Design the front skin of a robot's lower leg. Datum: the knee axis at the leg's middle.

All the metal is one link on the left of the calf, from 22 to 64 mm left and from 46 ahead to 32 behind. It ends in round plates about the knee and ankle axes: 82 mm across and from 50.3 to 64 left at the knee, 66 mm across and from 55 to 64 left at the ankle. Hubs 80 and 64 mm across reach in from them to 46 and 44 left. Two M3 threads in it face left, 13 mm ahead, at 112 and 270 below. There is nothing to screw to on the right.

The thigh's knee drum, 120 mm across, reaches 49.2 mm left; the knee folds 125 degrees. Six knee screws, within 82 mm round the knee axis, must be reachable from the left with this cover on.

The ankle axis lies 385 below. Its drum, 103 mm across, swings there between 51.5 left and 64 right, with the foot's instep ahead of it: a barrel 102 mm across, lying fore and aft at the axis's height, that begins 63.5 ahead. A neck 100 mm across runs from the drum to 61.5 ahead and swings with it. The foot tips 30 degrees toe up and 45 toe down. A rear half meets the cover at the leg's axis. Round discs will close knee and ankle at the sides. 40 a year; no moulds.

The trouble is that both screws are on the left, while the skin reaches 72 mm to the right. A 2 mm bulkhead across the inside, 200 mm below the knee, fits round the link with 0.3 mm of play. Pressed on the right, the shell bears on metal there and does not twist about its screws.

At the knee only a cheek on the left goes up beside the thigh's drum, starting 50.3 mm out, about 1 mm clear. An 82 mm hole through it lets a driver reach the knee screws; a disc closes it afterwards.

At the ankle the skin forks round the swinging drum, 1 mm clear on each side, and an arch is cut out for the instep. A shallow recess above takes a glued guard.

The shape is 497 mm long, so the PA12 powder print needs a large bed or must lie diagonally. That still beats a mould at 40 a year.

The model, in CadQuery:

```python
"""Shin front cover."""

import math
import cadquery as cq

SHIN = 385
KNEE_FACE = 46
SCREW_HOLE = 3.4
KNEE_OUT_D, ANKLE_OUT_D = 82, 66
SHIN_PLATE = (55, 64)
SHIN_RIB_X = 22
SHIN_SCREWS = (112, 270)
SHIN_FRONT, SHIN_BACK, SHIN_KNEE_BACK, SHIN_KNEE_X, SHIN_BULKHEAD = -46, 32, 12, 50.3, 200
WALL = 2
SEAM = 0.3
BOSS_D = 9
BOSS_FLOOR = 2.5
SHOULDER_NECK = 50
SHOULDER_BACK = 64
KNEE_R = 60
KNEE_HALF = 66
ANKLE_R, FORK_HALF, GUARD_HALF, GUARD_TOP = 52, 70, 53, 148
SHIN_ROWS = [(-0.5, 66, -73, 0, 11, 15, 8, 6), (-55, 67, -73, 27, 13, 20, 10, 6), (-105, 69, -72, 49, 15, 26, 18, 8), (-160, 71, -70, 63, 17, 30, 24, 9),
             (-215, 72, -68, 62, 17, 30, 24, 9), (-275, 71, -61, 50, 13, 20, 16, 7), (-330, 69, -51, 43, 7, 9, 8, 5), (-385, 69, -47, 45, 6, 7, 6, 4)]


def outline(points):
    """A flat closed wire through corners (u, v) or (u, v, radius)."""
    wire = cq.Wire.makePolygon([cq.Vector(p[0], p[1], 0) for p in points], close=True)
    return rounded(wire, [p for p in points if len(p) > 2])


def rounded(wire, corners):
    """The wire with the corner nearest each (u, v, radius) rounded."""
    face = cq.Face.makeFromWires(wire)
    for u, v, radius in corners:
        face = face.fillet2D(radius, [min(face.Vertices(), key=lambda corner: math.hypot(corner.X - u, corner.Y - v))])
    return face.outerWire()


def tangent(point, d, side):
    """The angle at which a line from the point touches a circle; side 1 lies anticlockwise of the point."""
    return math.atan2(point[1], point[0]) + side * math.acos(d / 2 / math.hypot(*point[:2]))


def with_round_end(points, d):
    """A wire through the points, anticlockwise, closed round a circle from the last to the first."""
    start, end = tangent(points[-1], d, 1), tangent(points[0], d, -1)
    middle = start + (end - start) % math.tau / 2
    a, m, b = (cq.Vector(d / 2 * math.cos(t), d / 2 * math.sin(t), 0) for t in (start, middle, end))
    lines = cq.Wire.makePolygon([b, *(cq.Vector(p[0], p[1], 0) for p in points), a])
    wire = cq.Wire.assembleEdges([*lines.Edges(), cq.Edge.makeThreePointArc(a, m, b)])
    return rounded(wire, [p for p in points if len(p) > 2])


def prism(wire, a, b, z=0):
    """A wire drawn in y and z, extruded along x from a to b."""
    plane = cq.Plane.named("YZ", (a, 0, z))
    return cq.Workplane(plane).add(wire.moved(plane.location)).toPending().extrude(b - a)


def block(x0, x1, y0, y1, z0, z1):
    return cq.Workplane("XY", origin=(x0, y0, z0)).box(x1 - x0, y1 - y0, z1 - z0, centered=False)


def largest(shape):
    return cq.Workplane(obj=max(shape.solids().vals(), key=lambda solid: solid.Volume()))


def even(rows, count):
    """Rows at even steps, on curves that pass through the given ones and never overshoot them."""
    steps = [math.hypot(b[0] - a[0], max(abs(v - u) for u, v in zip(a[1:4], b[1:4]))) for a, b in zip(rows, rows[1:])]
    rates = [[(v - u) / h for u, v in zip(a, b)] for a, b, h in zip(rows, rows[1:], steps)]
    slopes = [rates[0], *([2 * p * q / (p + q) if p * q > 0 else 0 for p, q in zip(a, b)] for a, b in zip(rates, rates[1:])), rates[-1]]
    out = []
    for i in range(count):
        s, k = i * sum(steps) / (count - 1), 0
        while k < len(steps) - 1 and s > steps[k]:
            s, k = s - steps[k], k + 1
        t, h = s / steps[k], steps[k]
        out.append([(1 + 2 * t) * (1 - t) ** 2 * a + t * (1 - t) ** 2 * h * p + t * t * (3 - 2 * t) * b + t * t * (t - 1) * h * q for a, b, p, q in zip(rows[k], rows[k + 1], slopes[k], slopes[k + 1])])
    return out


def faceted(rows, wall=0):
    """A smooth solid with a flat front and bevelled edges; with a wall, the room inside it, open at the top."""
    wires = []
    for k, (z, half, front, back, across, deep, rear, radius) in enumerate(even(rows, 9)):
        half, front, back, ease, radius = half - wall, front + wall, back - wall, 0.58 * wall, radius - wall
        side = [(half - across + ease, front, radius), (half, front + deep - ease, radius), (half, back - rear + ease, radius), (half - rear + ease, back, radius)]
        wire = outline(side + [(-u, v, r) for u, v, r in reversed(side)])
        wires.append(wire.moved(cq.Location(cq.Vector(0, 0, z + wall / 2 * (k == 0)))))
    return cq.Workplane(obj=cq.Solid.makeLoft(wires))


def barrel(radius, a, b, round_a=0, round_b=0, z=0, wall=0):
    """A drum along x from a to b, with rounded rims; with a wall, the room inside it."""
    plane = cq.Plane(origin=(a + wall, 0, z), xDir=(0, -0.8, 0.6), normal=(1, 0, 0))
    drum = cq.Workplane(plane).circle(radius - wall).extrude(b - a - 2 * wall)
    if round_a > wall:
        drum = drum.edges("<X").fillet(round_a - wall)
    if round_b > wall:
        drum = drum.edges(">X").fillet(round_b - wall)
    return drum


def shin_skin(wall=0):
    cheek = KNEE_FACE + 4.2
    leg = (
        faceted(SHIN_ROWS, wall)
        .cut(block(-99, 99, -99, 99, -1 - wall, 9))
        .cut(barrel(KNEE_R + 1.5 + wall, -99, cheek + wall))
        .union(barrel(KNEE_R, cheek + 0.1, KNEE_HALF + 3, 1, 3, 0, wall))
        .union(barrel(ANKLE_R, -FORK_HALF - 1, FORK_HALF + 1, 3, 3, -SHIN, wall))
    )
    arch = [(-99, -70), (99, -70), (99, 40 + wall), (26, 56 + wall, 20), (-10, 64 + wall, 20), (-57, 96 + wall, 5), (-99, 96 + wall)]
    leg = leg.cut(prism(outline(arch), -SHOULDER_BACK - 1 - wall, SHOULDER_NECK + 2.5 + wall, -SHIN))
    recess = [(-99, 80), (-48 + wall, 80), (-59 + wall, GUARD_TOP + wall), (-99, GUARD_TOP + wall)]
    return largest(leg.cut(prism(outline(recess), -GUARD_HALF - wall, GUARD_HALF + wall, -SHIN)))


def shin_side():
    """The shin link from the knee to the calf's end, as seen from the side."""
    return with_round_end([(SHIN_FRONT, -40, 40), (SHIN_FRONT, -300), (SHIN_BACK, -300), (SHIN_BACK, -130, 40), (SHIN_KNEE_BACK, -66, 20)], KNEE_OUT_D)


def screw_rods(d, x, length):
    """A rod along x at each screw."""
    return cq.Workplane("YZ", origin=(x, 0, 0)).pushPoints([(-13, -z) for z in SHIN_SCREWS]).circle(d / 2).extrude(length)


def shin_shell():
    """The screws lie on one side only, so a bulkhead bears on the link."""
    link = block(SHIN_RIB_X - SEAM, 200, SHIN_FRONT - SEAM, SHIN_BACK + SEAM, -SHIN_BULKHEAD - 1, WALL - SHIN_BULKHEAD + 1)
    bulkhead = block(-99, 99, -99, 99, -SHIN_BULKHEAD, WALL - SHIN_BULKHEAD).cut(link)

    # the link fills the cheek's inner wall
    neck = prism(shin_side().offset2D(0.5, "intersection")[0], SHIN_KNEE_X - WALL, SHIN_PLATE[1] + SEAM)
    neck = neck.intersect(barrel(KNEE_R + 5, KNEE_FACE - 6, KNEE_FACE + 40))

    # a skin made hollow, with a boss and a sunk hole at each screw
    room = shin_skin(WALL).cut(screw_rods(BOSS_D, SHIN_PLATE[1], 150)).cut(bulkhead)
    return (
        shin_skin()
        .cut(room)
        .cut(screw_rods(SCREW_HOLE, SHIN_PLATE[1] - 1, BOSS_FLOOR + 2))
        .cut(screw_rods(6.4, SHIN_PLATE[1] + BOSS_FLOOR, 150))
        .cut(neck)
        .cut(barrel(KNEE_OUT_D / 2, KNEE_FACE, KNEE_FACE + 40))
        .cut(barrel(ANKLE_OUT_D / 2, SHIN_PLATE[0] - 20, SHIN_PLATE[0], z=-SHIN))
    )


region = block(-300, 300, -300, -SEAM / 2, -2000, 2000)
result = largest(shin_shell().intersect(region))
```
